At the front of a household robot's base, a laser scanner of 190 g stands on the ledge of a thin plastic skirt. The ledge can't carry it steadily, so two supports, 76 mm apart, take both scanner and ledge down to the floor plate. Please design that support.

Take the floor plate's top face as datum. The plate is 20 mm thick and has a 6.6 mm clearance hole under each support. The underside of the ledge lies 82 mm up. The ledge is 2 mm thick with a 4.9 mm hole, and the scanner's foot on top of it is 4 mm thick with a 4.5 mm hole. All holes are in line.

The load is small, but the scanner must stand square and not shake as the robot drives. It is a dry indoor place, hidden from view. We need 400 a year.

The support only has to hold two faces 82 mm apart and square, with a screw entering from each end. A plain round post does that: 14 mm bright bar in 6061, faced to 82 mm and tapped in the lathe. There is nothing to mill, and it can't be fitted at a wrong angle.

The holes in the neighbours set the threads. The lower end takes M6, drilled 18 mm deep, so a 35 mm screw through the 20 mm plate has 15 mm of thread. The upper end takes M4, 14 mm deep; a 12 mm screw through foot and ledge still engages 6 mm.

The 14 mm diameter leaves 4 mm of wall round the M6 thread and a broad ring to stand on, which keeps the scanner upright. Both ends have a 0.5 mm chamfer, so that no burr tilts the post. With so little load, aluminium is ample and needs no coating indoors.

The model, in CadQuery:

```python
"""Front skirt post."""

import cadquery as cq

SKIN = 2
SLOT_Z = 196
CHASSIS_Z = 92
CHASSIS_T = 20
CHASSIS_TOP = CHASSIS_Z + CHASSIS_T

d = 14
length = SLOT_Z - SKIN - CHASSIS_TOP
low = 6
high = 4

pillar = (
    cq.Workplane("XY")
    .circle(d / 2)
    .extrude(length)
    .edges("%CIRCLE")
    .chamfer(0.5)
    .faces("<Z")
    .workplane()
    .hole(low, 2 * low + 6)
    .faces(">Z")
    .workplane()
    .hole(high, 2 * high + 6)
)

result = pillar
```
